The small motor of a hobby servo needs a pinion on its 1.5 mm steel shaft. Heights are from the top of the motor's front boss: the shaft ends at 1.9 mm, and a fixed roof lies at 2.2 mm. The pinion turns in a pocket with a clear diameter of 4.4 mm, open on one side for the mesh. Its mate is a nylon wheel, 9.0 mm away, between 0.4 and 1.4 mm, with up to 0.2 mm of float upward: 51 teeth, module 0.3, 20° pressure angle, shift -0.81, tip diameter 15.66 mm. The ratio is 51:9 and the backlash 0.09 mm. The motor stalls at 2.6 mN m, runs up to 16,000 rpm and reverses constantly. The pinion must never slip on the shaft. We need 200,000 a year.

Nine teeth at module 0.3 leave little metal: the root diameter is 2.19 mm and the bore 1.48 mm, so the wall is 0.35 mm. A plastic wall that thin, pressed on steel, would creep and lose its grip. Free-cutting brass keeps it, and it is hobbed from blanks that are turned, drilled and reamed: a drilled hole alone can scatter by the whole 0.02 mm of the press fit.

The bore is 0.02 mm under the shaft, which holds by friction alone; the tooth force at stall is only 2.6 / 1.35 = 1.9 N. A 0.1 mm lead-in starts it straight, and there is no room for more under the roots.

A shift of +0.4 thickens the roots and holds off most of the undercut that nine teeth would have. The tip diameter is 3.54 mm.

The pinion is 1.7 mm long, from 0.2 to 1.9 mm. It clears the motor's boss, ends flush with the shaft, and covers the wheel's face wherever that floats.

The model, in FreeCAD:

```python
"""Motor pinion. z = 0 is its lower face, 0.2 mm above the top of the motor's front boss."""

import math
import FreeCAD as App
import Part
from FreeCAD import Vector

PIN_CENTRES = 9.0
MODULE = 0.3
ANGLE = 20
PINION = 9
SHIFT = 0.4
PINION_D = 3.54
WHEEL_D = 15.66
TIP_CLEARANCE = 0.25                                # in modules
PINION_H = 1.7
PINION_TIGHT = 0.02
PINION_LEAD_IN = 0.1
MOTOR_SHAFT_D = 1.5


def polar(r, angle):
    return Vector(r * math.cos(angle), r * math.sin(angle), 0)


def involute(angle):
    return math.tan(angle) - angle


def spline(points):
    curve = Part.BSplineCurve()
    curve.interpolate(points)
    return curve.toShape()


def teeth(count, shift, tip_d, mate_d):
    """An involute spur gear's outline, with a tooth on +x."""
    alpha, pitch = math.radians(ANGLE), 2 * math.pi / count
    base = MODULE * count / 2 * math.cos(alpha)
    tip, root = tip_d / 2, PIN_CENTRES - mate_d / 2 - TIP_CLEARANCE * MODULE
    half = lambda r: (math.pi / 2 + 2 * shift * math.tan(alpha)) / count + involute(alpha) - involute(math.acos(min(base / r, 1)))
    foot = root + 0.2 * MODULE                      # the rounded root runs into the flank here
    start = max(base, foot)
    radii = [start + (tip - start) * (k / 4) ** 1.5 for k in range(5)]
    flank = [(r, half(r)) for r in radii]
    if base > foot:
        flank = [(foot, half(base)), *flank[1:]]
    edges = []
    for k in range(count):
        mid = k * pitch
        rise, fall = [polar(r, mid - a) for r, a in flank], [polar(r, mid + a) for r, a in flank]
        edges += [
            spline(rise),
            Part.Arc(rise[-1], polar(tip, mid), fall[-1]).toShape(),
            spline(fall[::-1]),
            Part.Arc(fall[0], polar(root, mid + pitch / 2), polar(foot, mid + pitch - flank[0][1])).toShape(),
        ]
    return Part.Face(Part.Wire(edges))


def lead_in(d, size):
    """The chamfer at the mouth of a hole of diameter d, which runs up from z = 0."""
    return Part.makeCone(d / 2 + size, d / 2 - 0.05, size + 0.05)


def make_motor_pinion():
    bore = MOTOR_SHAFT_D - PINION_TIGHT
    gear = teeth(PINION, SHIFT, PINION_D, WHEEL_D).extrude(Vector(0, 0, PINION_H))
    gear = gear.cut(Part.makeCylinder(bore / 2, PINION_H))
    return gear.cut(lead_in(bore, PINION_LEAD_IN))


result = make_motor_pinion()
Part.show(result)
```
